A tracked robot's sprocket consists of two 2 mm discs, held 17 mm apart. This part joins them to the gearmotor's shaft and carries them overhung.

Distances are from the outer face of the side plate, along the shaft.
- Shaft: 4 mm, 3.5 over its flat, ending at 12.5. The flat starts at 2.5; the motor's boss ends at 0.5.
- Inner disc: outer face toward the plate at 17.5, with a 9 mm hexagonal hole that must centre it without play.
- Outer disc: inner face at 36.5, with a 4.1 mm hole for an M4 x 16 screw.
- Between the discs, stay within 8.5 mm of the axis.
- The shaft fastening must be reached from the side, in the 8 mm gap between plate and track.
- Torque: 0.29 N m running, 0.93 stalled, either way. Track pull: up to 45 N.
- Dry indoor use; removable for motor repairs.
- 4,000 a year.

Apart from the hexagon and two cross holes the part is round, so it is turned from 6061-T6 bar. The hexagon is milled, and the cross holes are drilled and tapped.

It is 34 mm long and starts 2.5 mm from the plate, where the shaft's flat begins. The 4.02 mm bore takes 10 mm of shaft. Two M3 set screws stand 90 degrees apart, 3.5 mm from the foot. That puts them 6 mm from the plate, inside the gap where a key can reach. One bears on the flat, the other on the round. The 12 mm body leaves 4 mm of thread for each.

The body ends at 15 mm as a collar, against which the inner disc is pressed. The hexagon is 9.03 across flats, 0.03 tight, so reversing torque finds no play. Its corners are cut to 10 mm diameter, and a 0.6 mm chamfer leads it in. An 8 mm neck then runs to the outer disc, whose M4 screw has a 15.5 mm deep hole.

The part in OpenSCAD (millimetres):

```openscad
/*
Coupling. Its foot lies on z = 0, 2.5 from the side plate, and z points away from the plate.

TRACK_Y, SPOOL_IN, SPOOL_OUT, COUPLING_FOOT and SET_SCREW_Y are measured from the robot's middle; the plate's outer face is at 104.
*/

$fn = 96;
eps = 0.01;

SHEET = 2;  // thickness of each sprocket disc
TRACK_Y = 132;
STANDOFF_LENGTH = 17;
SPOOL_IN = TRACK_Y - STANDOFF_LENGTH / 2 - SHEET;
SPOOL_OUT = TRACK_Y + STANDOFF_LENGTH / 2 + SHEET;
COUPLING_D = 12;
COUPLING_NECK = 8;
// a hexagon, tight in the inner disc
COUPLING_SEAT = 10;
SEAT_HEX = 9;
SEAT_PRESS = 0.03;
SEAT_CHAMFER = 0.6;
// a key reaches the set screws between plate and track
COUPLING_FOOT = 106.5;
SET_SCREW_Y = 110;
COUPLING_LENGTH = SPOOL_OUT - SHEET - COUPLING_FOOT;
COUPLING_COLLAR = SPOOL_IN - COUPLING_FOOT;
COUPLING_SEAT_LENGTH = 3;
COUPLING_BORE = 4.02;
COUPLING_BORE_DEPTH = 11.5;
COUPLING_M4_DEPTH = 15.5;
COUPLING_CHAMFER = 0.4;
COUPLING_LEAD_IN = 0.3;
SET_SCREW_AT = SET_SCREW_Y - COUPLING_FOOT;

module seat() {
    r = COUPLING_SEAT / 2;
    top = COUPLING_COLLAR + COUPLING_SEAT_LENGTH;
    intersection() {
        rotate_extrude()
            polygon([
                [0, COUPLING_COLLAR - 1],
                [r, COUPLING_COLLAR - 1],
                [r, top - SEAT_CHAMFER],
                [r - SEAT_CHAMFER, top],
                [0, top]
            ]);
        linear_extrude(COUPLING_LENGTH)
            circle(r = (SEAT_HEX + SEAT_PRESS) / 2 / cos(30), $fn = 6);
    }
}

module collar_and_neck() {
    rotate_extrude()
        polygon([
            [0, 0],
            [COUPLING_D / 2 - COUPLING_CHAMFER, 0],
            [COUPLING_D / 2, COUPLING_CHAMFER],
            [COUPLING_D / 2, COUPLING_COLLAR],
            [COUPLING_NECK / 2, COUPLING_COLLAR],
            [COUPLING_NECK / 2, COUPLING_LENGTH - COUPLING_CHAMFER],
            [COUPLING_NECK / 2 - COUPLING_CHAMFER, COUPLING_LENGTH],
            [0, COUPLING_LENGTH]
        ]);
}

module coupling() {
    difference() {
        union() {
            seat();
            collar_and_neck();
        }
        translate([0, 0, -eps])
            cylinder(h = COUPLING_LENGTH + 2 * eps, d = 3.3);
        translate([0, 0, -eps])
            cylinder(h = COUPLING_BORE_DEPTH + eps, d = COUPLING_BORE);
        translate([0, 0, -eps])
            cylinder(h = 2 * COUPLING_LEAD_IN + eps,
                     r1 = COUPLING_BORE / 2 + COUPLING_LEAD_IN + eps,
                     r2 = COUPLING_BORE / 2 - COUPLING_LEAD_IN);
        translate([0, 0, COUPLING_LENGTH - COUPLING_M4_DEPTH])
            cylinder(h = COUPLING_M4_DEPTH + eps, d = 4);
        for (way = [[-90, 0, 0], [0, 90, 0]])
            translate([0, 0, SET_SCREW_AT])
                rotate(way)
                    cylinder(h = COUPLING_D, d = 3);
    }
}

coupling();
```
